Each folding wing of the spray boom swings on an upright 12 mm pin. Design the barrel that turns on it; 400 a year.

Heights are from the axis of the wing's main tube, which is 20 mm across and meets the barrel at zero. An 18 mm stay, sloping at 30°, meets it at 160 mm. A cam ring and a stop plate slip over the barrel and are bored to suit it. The pin runs in two flanged polymer bushes, 14 mm outside and 12 mm long, including a 1 mm flange. The upper flange carries a spring seat at 179 mm; below, a fixed cam begins at -24 mm.

The spring presses down with up to 2 kN. A push of 50 N at the wing's tip, 1.44 m out, must not wear the bushes. Everything is wet with crop chemicals.

Spread between the bushes is what keeps a long wing steady, so the barrel uses the height there is: 200 mm, from -22 to 178 mm. With the flanges on, it just reaches the spring seat and stays 1 mm clear of the fixed cam.

The bush centres are then about 190 mm apart. The tip's 50 × 1.44 = 72 N m gives 380 N on each bush, under 3 MPa on 12 × 12 mm.

It is 304 stainless tube, 22 mm outside, for the chemicals and for welding to a stainless wing. The bore is 13 mm, so the pin touches only the bushes. Both ends are bored to 14 mm over 12 mm. That leaves a 4 mm wall round them, enough to weld tube and stay to. The spring's 2 kN makes only 9 MPa in the barrel.

The ends are faced on a lathe, and the bush seats are finished after welding, which would distort them.

CAD program (build123d, mm):

```python
"""Wing knuckle, drawn from its lower end: the axis of the wing's main tube, the brief's zero, lies at z = 22."""

from build123d import *

def steps(*rows, lead=0.5, inside=False):
    """A turned outline (r, z) from rows of (diameter, from, to), with a lead-in on every outside edge."""
    way, points = -1 if inside else 1, []
    for k, (d, z0, z1) in enumerate(rows):
        r = d / 2
        proud = [not 0 <= n < len(rows) or way * (d - rows[n][0]) > 2 * lead for n in (k - 1, k + 1)]
        points += [(r - way * lead, z0), (r, z0 + lead)] if proud[0] else [(r, z0)]
        points += [(r, z1 - lead), (r - way * lead, z1)] if proud[1] else [(r, z1)]
    return points


BUSH_D = 14
BUSH_L = 12
KNUCKLE_D, KNUCKLE_FROM, KNUCKLE_TO = 22, -22, 178
KNUCKLE_L, KNUCKLE_BORE = KNUCKLE_TO - KNUCKLE_FROM, 13
KNUCKLE_OUTSIDE = steps((KNUCKLE_D, 0, KNUCKLE_L))
KNUCKLE_INSIDE = steps((BUSH_D, 0, BUSH_L), (KNUCKLE_BORE, BUSH_L, KNUCKLE_L - BUSH_L), (BUSH_D, KNUCKLE_L - BUSH_L, KNUCKLE_L), inside=True)


def half_section(outside, inside=None):
    """The face that is revolved about z; both outlines rise in z."""
    inside = inside or [(0, outside[0][1]), (0, outside[-1][1])]
    with BuildSketch(Plane.XZ) as section:
        with BuildLine():
            Polyline(*outside, *inside[::-1], close=True)
        make_face()
    return section.sketch


with BuildPart() as p:
    revolve(half_section(KNUCKLE_OUTSIDE, KNUCKLE_INSIDE), Axis.Z)

result = p.part
```
